The locker box of an outdoor delivery robot needs a roof, 100 a year, that covers its 430 x 590 mm plan with rounded corners and a slightly bowed front. Three flat antennas are stuck under it near the front and must work through it. From a point on the centre line 300 mm behind the front edge and 290 mm ahead of the rear one, with the front toward -y, a 280 x 176 mm touch screen sits in it at y 30, under a 310 x 364 mm polycarbonate panel that is stuck on top, centred at y 102. A camera housing on that panel has 2.9 mm screws at y 170 and 262 and a lead at y 225, all on the centre line. Studs stuck underneath carry the roof on a metal frame, and the tips of two M4 screws come up from that frame at (±100, 272) to stop it sliding. No fastener may show. It stands in rain and full sun.

The antennas decide the material: under a metal roof they would be shut in, while ABS lets radio through. A router cuts a 4 mm sheet to the box's outline, and then bevels the top edge by 1.5 mm; a laser would melt the ABS at the cut and give off hydrogen cyanide. The sheet is painted.

The screen's opening is 282 x 178 mm, 1 mm clear on every side. Holes for the camera housing are 3.4 mm for its screws and 10 mm for its lead.

In the sun ABS grows more than the aluminium below: over 590 mm and 40 °C the difference is about 1.6 mm, or 0.8 mm at each end. The locking screws' tips therefore stand in 6 mm holes, with 1 mm of play all round. Those holes lie under the polycarbonate panel, so nothing shows from above and rain can't get in through them.

The part in CadQuery (millimetres):

```python
"""Roof. No screw shows on it: the tips of two, turned up from the frame below, keep it from sliding."""

import math
import cadquery as cq

BOX_HALF = 215
BOX_FRONT = -300
BOX_REAR = 290
BOX_R = 22
BOX_BOW = 1900
ROOF_EDGE = 1.5
ROOF_T = 4
ROOF_SCREWS = [(-100, 272), (100, 272)]
ROOF_HOLE = 6
SCREEN, SCREEN_Y, HOUSING_SCREWS, ROOF_LEAD_Y, ROOF_LEAD_D = (280, 176, 9), 30, (170, 262), 225, 10
CLEAR = {3: 3.4, 4: 4.5, 5: 5.5, 6: 6.6, 8: 9}


def sin(angle):
    return math.sin(math.radians(angle))


def cos(angle):
    return math.cos(math.radians(angle))


def polar(r, angle, x=0, y=0):
    return x + r * cos(angle), y + r * sin(angle)


SKIN_FLAT = 4  # straight between the bow and each corner


def box_plan():
    """The bow runs over a short straight into each front corner."""
    x, rear = BOX_HALF - BOX_R, BOX_REAR - BOX_R
    turn = math.degrees(math.asin((x - SKIN_FLAT) / (BOX_BOW - BOX_R)))
    bow_end = polar(BOX_BOW, turn - 90, 0, BOX_FRONT + BOX_BOW)
    corner = polar(SKIN_FLAT / cos(turn), turn, *bow_end)
    centre = polar(-BOX_R, turn - 90, *corner)
    corner_mid = polar(BOX_R, -45, *centre)
    across = lambda p: (-p[0], p[1])
    return (
        cq.Workplane("XY")
        .moveTo(*across(bow_end))
        .threePointArc((0, BOX_FRONT), bow_end)
        .lineTo(*corner)
        .threePointArc(corner_mid, (BOX_HALF, centre[1]))
        .lineTo(BOX_HALF, rear)
        .threePointArc(polar(BOX_R, 45, x, rear), (x, BOX_REAR))
        .lineTo(-x, BOX_REAR)
        .threePointArc(polar(BOX_R, 135, -x, rear), (-BOX_HALF, rear))
        .lineTo(-BOX_HALF, centre[1])
        .threePointArc(across(corner_mid), across(corner))
        .close()
    )


def holes(d, spots):
    """Round holes through the roof."""
    return cq.Workplane("XY").pushPoints(spots).circle(d / 2).extrude(ROOF_T)


window = (
    cq.Workplane("XY", origin=(0, SCREEN_Y, 0))
    .rect(SCREEN[0] + 2, SCREEN[1] + 2)
    .extrude(ROOF_T)
    .edges("|Z")
    .fillet(2)
)

roof = (
    box_plan()
    .extrude(ROOF_T)
    .faces(">Z")
    .edges()
    .chamfer(ROOF_EDGE)
    .cut(window)
    .cut(holes(CLEAR[3], [(0, y) for y in HOUSING_SCREWS]))
    .cut(holes(ROOF_LEAD_D, [(0, ROOF_LEAD_Y)]))
    .cut(holes(ROOF_HOLE, ROOF_SCREWS))  # under the polycarbonate panel
)

result = roof
```
